A reel's drag works by pulling this shaft toward the crank; it does not turn. Datum: z = 0 at the frame's crank-side face, positive toward the crank.

- Frame: Ø8 bore, z −88.5 to −80, with a 2.2 × 15.6 mm cross slot for a 2 × 14 mm spring pin.
- Disc springs, Ø8.2 inside, from z −76.7: the shaft pushes them toward the crank.
- Ø8 bearing bores at z −68.5 to −61.5, −25 to −20 and −11.3 to −6.3. The last is the crank-side support.
- Pinion, from z −5.4: Ø5.3 bore.
- Follower, z 32 to 38.7: hole 5.1 × 4.1 mm, kept from turning by the shaft.
- Knob: M4 × 0.5 from z 38.7, to stop 0.45 mm further in.

It slides 1.8 mm back and 1 mm forward. Pull: 1,370 N. Line: 200 N sideways, anywhere along the spool between z −69 and −10. Salt spray; 3,000 a year.

Two loads share this shaft: the line bends it between the frame and the last bearing, and the knob stretches its thin end. I turn it from 420 stainless, harden it and grind the journals, because bearings and springs slide on it.

The body is 7.96 mm, a sliding fit in the 8 mm bores. The line's worst moment is about 2.7 Nm, or 55 MPa. A collar, 10.8 mm across and 1.5 mm thick, pushes the springs; its root shears at 1,370 / (π × 7.96 × 1.5) = 37 MPa.

Inside the last bearing a cone leads down to a 4.96 mm stem, which clears the pinion. Two flats, 4 mm apart, key the follower. A shoulder at z 38.25 stops the knob. The thread relief behind it, 3.3 mm in diameter, is the weakest section: 1,370 / 8.55 = 160 MPa.

A 2 mm cross hole at z −83.5 takes the spring pin that keeps the shaft from turning.

The model, in FreeCAD:

```python
"""Spool shaft. Borne by the frame and, through the drag plate, by the gear cover; its stem only pulls, and runs clear of pinion and side plate."""

import FreeCAD as App
import Part
from FreeCAD import Vector

LEFT_BEARING = -68.5
PIN_Z = -83.5
JOURNAL_D = 7.96
COLLAR_T = 1.5
LEAN = 18
FREE = 78
STRIKE = -7
AT_STRIKE = 0.5
TAKE_UP, DWELL = 28, (6, 2)  # degrees of the drag lever's turn that close the drag's gap, and of the flat on its cam before and after STRIKE
PRESSED = AT_STRIKE * (FREE - TAKE_UP - LEAN) / (FREE - TAKE_UP - STRIKE - DWELL[0])
DISCS_H, SHIM_T = 8 - PRESSED, 0.5  # the shim is picked at assembly, 0.2 to 0.8, to set the gap with the knob at its stop
PRESET_TRAVEL = 0.45
SHAFT_TIP = 43.7
DISCS_Z = LEFT_BEARING - SHIM_T - DISCS_H
FLATS_Z = 31
KNOB_SEAT = 38.7
RELIEF = 1.3


def flats(across, z0, z1):
    """Cutters that leave two flats, square to Y."""
    y = across / 2
    return [
        Part.makeBox(18, 3, z1 - z0, Vector(-9, -y - 3, z0)),
        Part.makeBox(18, 3, z1 - z0, Vector(-9, y, z0)),
    ]


def spool_shaft_blank():
    r, end, shoulder = JOURNAL_D / 2, PIN_Z - 2.5, KNOB_SEAT - PRESET_TRAVEL
    profile = [
        (0, end), (3.6, end), (r, end + 0.4),
        (r, DISCS_Z - COLLAR_T), (5.4, DISCS_Z - COLLAR_T), (5.4, DISCS_Z), (r, DISCS_Z),
        (r, -7.4), (2.48, -6.7), (2.48, shoulder),
        (1.65, shoulder), (1.65, shoulder + RELIEF), (2, shoulder + RELIEF),
        (2, SHAFT_TIP - 0.4), (1.6, SHAFT_TIP), (0, SHAFT_TIP),
    ]
    wire = Part.makePolygon([Vector(x, 0, z) for x, z in profile + profile[:1]])
    return Part.Face(wire).revolve(Vector(0, 0, 0), Vector(0, 0, 1), 360)


pin_hole = Part.makeCylinder(1, 10, Vector(-5, 0, PIN_Z), Vector(1, 0, 0))

result = (
    spool_shaft_blank()
    .cut(flats(4, FLATS_Z, KNOB_SEAT - PRESET_TRAVEL))
    .cut(pin_hole)
)
Part.show(result)
```
